This part carries a servo motor on a mould plate and holds the rotor's front bearing. The plate has an 80 mm bore, 5 mm deep, and four M8 threads at 45° on a 110 mm circle. The bearing is 65 mm outside and 7 mm wide, on a 50 mm shaft, and must be held both ways. Behind the part comes the stator housing, with an 88.94 mm spigot 3.8 mm long that carries an O-ring. Eight M5 screws run from the front past that housing, at (±28.3, ±40.7) and (±40.7, ±28.3) mm from the axis. Four M2.5 screws enter the housing itself at (20.8, 43.3) mm and its quarter turns, with x to the right and y up as seen from behind. The rotor runs 0.5 mm clear of the stator. The motor's 8 Nm passes through, the room is 105 mm wide, and 300 are needed a year.

With 0.5 mm between rotor and stator, the bearing seat and the spigot recess must share one axis. I mill the flange from 6061 plate and bore both in one set-up. It is 93 mm square and 13 mm thick, plus a pilot of 80 × 4.5 mm.

The bearing starts 1.5 mm ahead of the mounting face, inside the pilot, which saves length. A lip holds it in front and a snap ring in a 66.8 mm groove behind. The shaft passes a 51 mm opening.

The M8 places are slots 8.5 mm wide, open at the corners, which are cut by 8 mm. All twelve screw heads are sunk below the mounting face, 5.2 mm for the M5 and 2.7 mm for the M2.5, so that the face sits flat on the plate. The spigot recess is 4 mm deep, so the 3.8 mm spigot never bottoms.

CAD program (FreeCAD, mm):

```python
"""Front flange."""

import math

import FreeCAD as App
import Part
from FreeCAD import Vector

SNAP_SLOT = 1.6
SQUARE, CORNER_CUT = 93, 8
HALF = SQUARE / 2
FLANGE_T = 13
PILOT_D, PILOT_L = 80, 4.5
SLOT_W, SLOT_R = 8.5, 55  # four M8 on a 110 circle
TIE = (28.3, 40.7)
TIE_SEAT = 5.2
TIE_SINK_D = 9.4
TIES = [(sx * a, sy * b) for a, b in (TIE, TIE[::-1]) for sx in (1, -1) for sy in (1, -1)]
KEEPER = (20.8, 43.3)
KEEPER_SEAT = 2.7
KEEPER_SINK_D = 4.9
KEEPERS = [KEEPER, (-KEEPER[1], KEEPER[0]), (-KEEPER[0], -KEEPER[1]), (KEEPER[1], -KEEPER[0])]
SCALLOP_R, SCALLOP_W, SCALLOP_ARC = HALF - 0.1, 5, 18.4  # its ends run out at a cutter's radius
FLANGE_SCALLOP_FROM = 7
SPIGOT_D = 89
SPIGOT_L = 3.8
RECESS_L = SPIGOT_L + 0.2
SHAFT_D = 50
FRONT_BEARING_AT = -1.5
FRONT_BEARING_D = 65
BEARING_W = 7
FRONT_BEARING_END = FRONT_BEARING_AT + BEARING_W
FLANGE_SNAP_D = 66.8  # groove for an SB 65 ring
CLEARANCE = {2.5: 2.9, 3: 3.4, 4: 4.5, 5: 5.5}
FLANGE_OUTSIDE = [(PILOT_D - 1.4, -PILOT_L), (PILOT_D, 0.7 - PILOT_L), (PILOT_D, 0)]
FLANGE_INSIDE = [
    (SPIGOT_D + 0.8, FLANGE_T), (SPIGOT_D, FLANGE_T - 0.4), (SPIGOT_D, FLANGE_T - RECESS_L),
    (FRONT_BEARING_D + 0.8, FLANGE_T - RECESS_L), (FRONT_BEARING_D, FLANGE_T - RECESS_L - 0.4), (FRONT_BEARING_D, FRONT_BEARING_AT),
    (FRONT_BEARING_D - 4, FRONT_BEARING_AT), (FRONT_BEARING_D - 4, FRONT_BEARING_AT - 0.6), (SHAFT_D + 1, FRONT_BEARING_AT - 0.6),
    (SHAFT_D + 1, -PILOT_L)]
FLANGE_GROOVE = (FLANGE_SNAP_D, FRONT_BEARING_END, FRONT_BEARING_END + SNAP_SLOT)

Z = Vector(0, 0, 1)


def half_section(*outlines):
    """The face to revolve about z."""
    points = [Vector(d / 2, 0, z) for outline in outlines for d, z in outline]
    return Part.Face(Part.makePolygon(points + points[:1]))


def band(inner, outer, z0, z1):
    return half_section([(inner, z0), (outer, z0), (outer, z1), (inner, z1)])


def core(outline):
    """Closes an outline along the axis."""
    return [(0, outline[-1][1]), (0, outline[0][1])]


def turned(section):
    return section.revolve(Vector(0, 0, 0), Z, 360)


def scallop(side):
    """The shallow scallop in one side of the motor."""
    middle, r, a = SCALLOP_R + SCALLOP_W / 2, SCALLOP_W / 2, math.radians(SCALLOP_ARC / 2)

    def at(radius, angle, along=0):
        return Vector(radius * math.cos(angle) - along * math.sin(angle),
                      radius * math.sin(angle) + along * math.cos(angle), FLANGE_SCALLOP_FROM)

    inner, outer = middle - r, middle + r
    wire = Part.Wire([
        Part.Arc(at(inner, a), at(inner, 0), at(inner, -a)).toShape(),
        Part.Arc(at(inner, -a), at(middle, -a, -r), at(outer, -a)).toShape(),
        Part.Arc(at(outer, -a), at(outer, 0), at(outer, a)).toShape(),
        Part.Arc(at(outer, a), at(middle, a, r), at(inner, a)).toShape()])
    return Part.Face(wire).extrude(Z * FLANGE_T).rotated(Vector(0, 0, 0), Z, side)


def flange_outline():
    c = HALF - CORNER_CUT
    points = [Vector(x, y, 0) for x, y in (
        (HALF, -c), (HALF, c), (c, HALF), (-c, HALF), (-HALF, c), (-HALF, -c), (-c, -HALF), (c, -HALF))]
    return Part.Face(Part.makePolygon(points + points[:1]))


def bolt_slot(angle):
    """A slot that runs out through the corner of the flange."""
    r, end = SLOT_W / 2, SLOT_R + 2 * SLOT_W
    a, b = Vector(SLOT_R, r, 0), Vector(SLOT_R, -r, 0)
    c, d = Vector(end, -r, 0), Vector(end, r, 0)
    wire = Part.Wire([
        Part.Arc(a, Vector(SLOT_R - r, 0, 0), b).toShape(),
        Part.LineSegment(b, c).toShape(),
        Part.LineSegment(c, d).toShape(),
        Part.LineSegment(d, a).toShape()])
    return Part.Face(wire).extrude(Z * FLANGE_T).rotated(Vector(0, 0, 0), Z, angle)


def counterbore(x, y, hole_d, sink_d, seat):
    """A through hole with its seat sunk from the face at z = 0."""
    hole = Part.makeCylinder(hole_d / 2, FLANGE_T + 1, Vector(x, y, 0))
    return hole.fuse(Part.makeCylinder(sink_d / 2, seat, Vector(x, y, 0)))


flange = flange_outline().extrude(Z * FLANGE_T)
flange = flange.fuse(turned(half_section(FLANGE_OUTSIDE, core(FLANGE_OUTSIDE))))
flange = flange.cut(turned(half_section(FLANGE_INSIDE, core(FLANGE_INSIDE))))
flange = flange.cut(turned(band(SHAFT_D, *FLANGE_GROOVE)))
for angle in (45, 135, 225, 315):
    flange = flange.cut(bolt_slot(angle))
for side in (0, 90, 180, 270):
    flange = flange.cut(scallop(side))
for x, y in TIES:
    flange = flange.cut(counterbore(x, y, CLEARANCE[5], TIE_SINK_D, TIE_SEAT))
for x, y in KEEPERS:
    flange = flange.cut(counterbore(x, y, CLEARANCE[2.5], KEEPER_SINK_D, KEEPER_SEAT))

result = flange.removeSplitter()
Part.show(result)
```
